A small bolt cutter has two jaws, each turning on its own rivet. A plate on either face of the jaws ties the two rivets together.

- The rivets are 21 mm apart. Each passes through the plate as a 6 mm tenon, spun over outside; a 7.47 mm shoulder bears on the inner face.
- Stalled cut: the rivets are pulled apart with 10 kN, shared equally by the two plates.
- The jaws slide on the inner face. A loose 5 mm roller lies midway between the rivets, wanders 0.9 mm either side of their line, and must stay covered.
- Wire passes square to the plate. A 1.5 mm wire may lie only 7.5 mm ahead of the rivet line.
- Behind the rivet line, keep within 25 mm: the handles work there.
- Used outdoors, lightly oiled.
- 200,000 a year.

Each plate is a tie carrying 5 kN, so a flat strap is enough. I blank it from 3 mm C45 strip and harden it, which suits the quantity and gives the jaws a hard face to slide on.

The width is 12.5 mm. Across a 6 mm hole that leaves 6.5 × 3 = 19.5 mm², so the stress is 5000 / 19.5 = 256 MPa. It also puts the front edge 6.25 mm ahead of the rivets, just clear of the 1.5 mm wire, whose near side is at 6.75 mm.

At 36.6 mm long, the strap has 4.8 mm of metal beyond each hole and 3.25 mm beside it. Both exceed the sheet thickness, so the holes can be pierced without bulging the edge. The ends are shallow arcs with 1.5 mm corner radii, and the outer rim is rounded 0.4 mm, as blanking leaves it. The burr then stands on the inner face, where the jaws slide, so I tumble the plates to remove it before hardening. The solid middle covers the roller.

CAD program (FreeCAD, mm):

```python
"""Side plate."""

import FreeCAD as App
import Part
from FreeCAD import Vector

PIVOT = (0, 10.5)  # one jaw rivet's hole; the other is at -10.5
PLATE_HOLE = 6
PLATE_W, PLATE_L, PLATE_T, PLATE_ARCH, PLATE_R = 12.5, 36.6, 3, 1.2, 1.5

x, y = PLATE_W / 2, PLATE_L / 2 - PLATE_ARCH
outline = Part.Wire([
    Part.LineSegment(Vector(x, -y, 0), Vector(x, y, 0)).toShape(),
    Part.Arc(Vector(x, y, 0), Vector(0, PLATE_L / 2, 0), Vector(-x, y, 0)).toShape(),
    Part.LineSegment(Vector(-x, y, 0), Vector(-x, -y, 0)).toShape(),
    Part.Arc(Vector(-x, -y, 0), Vector(0, -PLATE_L / 2, 0), Vector(x, -y, 0)).toShape(),
])
plate = Part.Face(outline).extrude(Vector(0, 0, PLATE_T))

corners = [e for e in plate.Edges if abs(e.Vertexes[0].Z - e.Vertexes[-1].Z) > PLATE_T / 2]
plate = plate.makeFillet(PLATE_R, corners)

top = max(plate.Faces, key=lambda f: f.CenterOfMass.z)
plate = plate.makeFillet(0.4, top.Edges)  # the blank's roll-over

for hole_y in (PIVOT[1], -PIVOT[1]):
    plate = plate.cut(Part.makeCylinder(PLATE_HOLE / 2, PLATE_T + 2, Vector(PIVOT[0], hole_y, -1)))

result = plate
Part.show(result)
```
